This panel closes the underside of a table zither's sound box. It is glued to a 32 mm deep hardwood frame and carries about 4 kN of tension along x, the strings' direction.

The frame's outline has these corners (x, y, radius, in mm): (−9.8, −163, sharp), (25, −170, 300), (510, −170, 420), (586, −143.5, 8), (562.5, 24.5, 40), (286, 176.5, 4), (252, 157.5, 100), (160, 168, 450), (77, 186.5, 160), (15.5, 159, sharp).

Four 6 mm dowels stand 4 mm proud of the frame and locate the panel: at (70, ±146.5), (498.1, 8) and (276.2, 128.5). They must not show outside. Screws of 3.5 mm pass through it to hold rubber feet at (35, ±120), (562, −135) and (470, 60).

Classroom humidity swings from 30 to 70%. Players handle the outer edge. We need 2,000 a year.

The panel is glued all round to a frame that won't let it move, so it has to stay stable as humidity changes. Plywood does; a solid board this wide would swell across the grain and could split.

I take 6 mm stock. At the waist, about 330 mm wide, the tension gives 4,000/(330 × 6) = 2 MPa. The thickness also leaves 2 mm of wood under the dowels: their holes are blind, 4 mm deep from the inner face, and 6.1 mm wide so that the panel drops on with wet glue.

The foot screws get 3.8 mm clearance holes right through. The outline follows the frame, and the outer edge is rounded to R2 for the hands and the lacquer.

It is routed in two settings: drilled from inside, then turned over, cut out and rounded. The inner face stays bare for glue; the outside is lacquered.

The model, in CadQuery:

```python
"""Back."""

from math import cos, radians, tan
import cadquery as cq

BACK_T = 6
FRAME_T = 32
TOP_T = 4
TAIL_X, SKEW, EDGE_R = 3, 4.5, 2  # the tail, and the bridge rod on the bass side of its bend, lean by SKEW, opposite ways
BASS_CORNER, TREBLE_CORNER = -163, 159
OUTLINE = [(25, -170, 300), (510, -170, 420), (586, -143.5, 8), (562.5, 24.5, 40),  # x, y, radius
           (286, 176.5, 4), (252, 157.5, 100), (160, 168, 450), (77, 186.5, 160)]
DOWEL_L = 40
DOWEL_HOLE = 6.1
DOWEL_X, DOWEL_Y, DOWEL_BACK = 70, (8, 128.5), 9  # two near the tail, at DOWEL_X, and two in a line DOWEL_BACK behind the bridge rod
FEET = [(35, -120), (35, 120), (562, -135), (470, 60)]
SCREW_HOLE = 3.8
KNEE_X, KNEE_Y, SLOPE = 511.5, -9.5, 28.5  # where the bridge rod bends; the strings rest on it, above the frame
HOLDER_Y = 146.5


def tail_x(y):
    return TAIL_X + y * tan(radians(SKEW))


def rod_x(y, behind=0):
    """Where the bridge rod, or a line behind it, crosses y."""
    lean = radians(90 - SLOPE if y > KNEE_Y else SKEW)
    return KNEE_X - (y - KNEE_Y) * tan(lean) + behind / cos(lean)


BLOCK_DOWELS = [(rod_x(y, DOWEL_BACK), y) for y in DOWEL_Y]
DOWELS = BLOCK_DOWELS + [(DOWEL_X, side * HOLDER_Y) for side in (-1, 1)]
DOWEL_IN_BACK = DOWEL_L - FRAME_T - TOP_T


def outline():
    tail = (tail_x(BASS_CORNER), BASS_CORNER)
    corners = [c[:2] for c in OUTLINE]
    plan = cq.Sketch().polygon(
        [tail, *corners, (tail_x(TREBLE_CORNER), TREBLE_CORNER), tail]
    )
    for x, y, radius in OUTLINE:
        corner = cq.selectors.NearestToPointSelector((x, y, 0))
        plan = plan.reset().vertices(corner).fillet(radius)
    return plan.reset()


result = (
    cq.Workplane("XY")
    .placeSketch(outline())
    .extrude(-BACK_T)
    .faces("<Z")
    .edges()
    .fillet(EDGE_R)
    .faces(">Z")
    .workplane(origin=(0, 0, 0))
    .pushPoints(FEET)
    .hole(SCREW_HOLE)
    .pushPoints(DOWELS)
    .hole(DOWEL_HOLE, DOWEL_IN_BACK)
)
```
